Needed: the foot of a drone's folding arm, 2,400 a year. It sits on the tube's inner end and slides on a flat plate while the arm swings up to 67.5° by hand. Heights are from the tube's axis, lengths outward from the pivot's.

- The tube is 25 mm across and starts at -12 mm.
- The lower plate's face is at -17.5 mm, the upper plate's at +17.5 mm. The upper one must not be touched.
- A 9.06 mm sleeve crosses the tube on the pivot's axis. Its 12 mm flange comes from below and stops against this part at -15.8 mm.
- A post's 11.95 mm spigot reaches down to +13.1 mm.
- A shim, 18 mm across and 0.5 mm thick, rests on this part at +13.7 mm. Disc springs 25 mm across lie on it and press with 580 N.
- In flight the arm adds up to 390 N downward.
- Leads leave the tube's open end.

Two separate feet stand steadier on a plate than one long face, so a 0.5 mm arch from -7 to 20 mm leaves only the ends in contact. Even if all 970 N came on the smaller foot, about 43 mm², the pressure would be 23 MPa, which glass-filled nylon bears.

The part is injection moulded in PA6-GF30, parted through the tube's axis, with slides for the bore. The body is a 30 mm barrel, 38 mm long, bored 25.2 mm with half a degree of draft from the middle to each end. It is bonded to the tube. Ribs 2 mm thick carry the load down to the feet without a heavy block of plastic.

On top, a nest 18.3 mm wide and 0.3 mm deep keeps the shim central, and the ribs are cut away round the springs. Holes of 12.6 mm above and 9.3 mm below clear spigot and sleeve. The top stays 0.6 mm under the upper plate.

The part in CadQuery (millimetres):

```python
"""Root socket. Bonded on the tube's inner end; the disc springs on its seat press its two feet on the deck."""

import math
import cadquery as cq

DRAFT, CORE_LEAN = 1.0, math.tan(math.radians(0.5))
TUBE_TAIL = 12  # behind the pivot
PLATE_GAP = 35
SOCKET_NOSE, SOCKET_D, SOCKET_BORE, SOCKET_PLAY = 26, 30, 25.2, 0.6
SOCKET_BOSS, SOCKET_SEAT_D, SOCKET_RIB, SOCKET_RIB_Y = 15, 21, 2, 7.5
SOCKET_ARCH = (-7, 20, 0.5)  # from, to, height: the socket stands on its two ends
DISC_D = 25
DISC_FREE = 1.6
DISC_SQUEEZE = 0.6
SHIM, SHIM_NEST = (18, 12, 0.5), (18.3, 0.3)  # DIN 988: outside, bore, thickness; diameter and depth of its nest in the socket
PIVOT_HEAD_T = 0.8
SPIGOT_HOLE = 12.6
DISC_Z = PLATE_GAP / 2 - PIVOT_HEAD_T - SHIM[2] - (DISC_FREE - DISC_SQUEEZE)  # over the tube's axis: where the discs' rims meet
DISC_SEAT = DISC_Z - (DISC_FREE - DISC_SQUEEZE) - SHIM[2]
GUARD_HOLE = 9.3
GUARD_FLANGE_T = 1.2
GUARD_FOOT = SOCKET_ARCH[2] - PLATE_GAP / 2

length, middle, half = TUBE_TAIL + SOCKET_NOSE, (SOCKET_NOSE - TUBE_TAIL) / 2, PLATE_GAP / 2


def cone(bottom, top, height, origin, direction=(0, 0, 1)):
    return cq.Workplane(obj=cq.Solid.makeCone(bottom, top, height, cq.Vector(*origin), cq.Vector(*direction)))


ribs = (
    cq.Workplane("XY", origin=(middle, 0, 0))
    .rect(length - 1, 2 * SOCKET_RIB_Y + SOCKET_RIB + 0.6)
    .extrude(half, taper=DRAFT)
)
core = (
    cq.Workplane("XY", origin=(middle, 0, half))
    .rect(length - 1.6 - 2 * SOCKET_RIB, 2 * SOCKET_RIB_Y - SOCKET_RIB)
    .extrude(-half, taper=DRAFT)
)
socket = ribs.cut(core).mirror("XY", union=True)
socket = socket.cut(
    cq.Workplane("XY", origin=(middle, 0, half - SOCKET_PLAY))
    .box(2 * length, 2 * SOCKET_D, half, centered=(True, True, False))
)
socket = socket.cut(
    cq.Workplane("XY", origin=(SOCKET_ARCH[0], 0, -half))
    .box(SOCKET_ARCH[1] - SOCKET_ARCH[0], SOCKET_D, SOCKET_ARCH[2], centered=(False, True, False))
)

socket = (
    socket
    .union(cq.Workplane("YZ", origin=(-TUBE_TAIL, 0, 0)).circle(SOCKET_D / 2).extrude(length))
    .union(cone(SOCKET_SEAT_D / 2 + 0.3, SOCKET_SEAT_D / 2, DISC_SEAT + SHIM_NEST[1], (0, 0, 0)))
    .union(
        cone(
            SOCKET_BOSS / 2 - 0.3,
            SOCKET_BOSS / 2 + 0.3,
            -GUARD_FOOT - GUARD_FLANGE_T,
            (0, 0, GUARD_FOOT + GUARD_FLANGE_T),
        )
    )
)

# room for the discs
room, spread = DISC_D / 2 + 1, half * math.tan(math.radians(DRAFT))
socket = socket.cut(
    cq.Workplane("XZ", origin=(0, 0, DISC_SEAT + SHIM_NEST[1]))
    .polyline([(-room, 0), (room, 0), (room + spread, half), (-room - spread, half)])
    .close()
    .extrude(SOCKET_D / 2, both=True)
)
socket = socket.cut(cone(SHIM_NEST[0] / 2, SHIM_NEST[0] / 2 + 0.1, SHIM_NEST[1], (0, 0, DISC_SEAT)))
for side in (-1, 1):
    socket = socket.cut(
        cone(
            SOCKET_BORE / 2,
            SOCKET_BORE / 2 + length / 2 * CORE_LEAN,
            length / 2,
            (middle, 0, 0),
            (side, 0, 0),
        )
    )
socket = socket.cut(cq.Workplane("XY").circle(SPIGOT_HOLE / 2).extrude(half))
socket = socket.cut(cq.Workplane("XY").circle(GUARD_HOLE / 2).extrude(-half))

result = socket
```
